Bracket for the gearmotor of a ball-screw slide under a patient bed.

Datum: motor's mounting face, on the slide plate.
- Motor: 32 diameter, axis 17 above the plate; centring boss 16.9 x 2; four M3 threads, 8 deep, on a 26 circle at 45°.
- Its 6 mm shaft passes through to a coupling, 19 diameter, that begins 16 in front of the face.
- Slide plate, 12 thick: M5 threads 7 in front of the face, 19 either side of the axis.
- A moving plate passes 40 above the slide plate. On the upper of the two slides a sheet apron under it also passes over the block, 37 above the slide plate.
- Load: 0.6 N m of torque; the screw's thrust is taken elsewhere.
- 120 a year, two to a bed.

With no thrust to carry, the block only has to hold the motor in line and take 0.6 N m, which is about 12 N on each M3 screw. A plain milled aluminium block does that, and it is truer than a bent bracket, whose angle would load the coupling.

It is 14 thick, which leaves 2 mm to the coupling. The 17 mm hole takes the motor's boss and passes the shaft. The four M3 screws go in from the coupling's side, and 2.8 mm of metal remains between them and the hole. Their cap heads are 3 mm high and reach 1 mm past the coupling's end, but stand 0.75 mm outside its rim.

The block is 52 wide and 32 high. Two M5 screws run down through its full height, outside the motor's screws, and 40 mm screws still reach 8 mm into the plate. Their low heads end about 5 mm under the moving plate, and about 2 mm under the apron.

CAD program (CadQuery, mm):

```python
"""Motor block."""

import cadquery as cq

CLEAR = {3: 3.4, 4: 4.5, 5: 5.5, 6: 6.6, 8: 9, 10: 11}  # ISO 273

SCREW_Z = 17
BLOCK_T, BLOCK_W, BLOCK_H, BLOCK_HOLES = 14, 52, 32, [(7, -19), (7, 19)]
MOTOR_SCREWS = (26 / 2, 45, 360, 4)  # radius, start angle, angle, count

drive_block = (
    cq.Workplane("XY")
    .box(BLOCK_T, BLOCK_W, BLOCK_H, centered=(False, True, False))
    .copyWorkplane(cq.Workplane("YZ", origin=(0, 0, SCREW_Z)))
    .circle(17 / 2)
    .cutThruAll()
    .copyWorkplane(cq.Workplane("XY"))
    .pushPoints(BLOCK_HOLES)
    .circle(CLEAR[5] / 2)
    .cutThruAll()
)

result = (
    drive_block
    .copyWorkplane(cq.Workplane("YZ", origin=(0, 0, SCREW_Z)))
    .polarArray(*MOTOR_SCREWS)
    .circle(CLEAR[3] / 2)
    .cutThruAll()
)
```
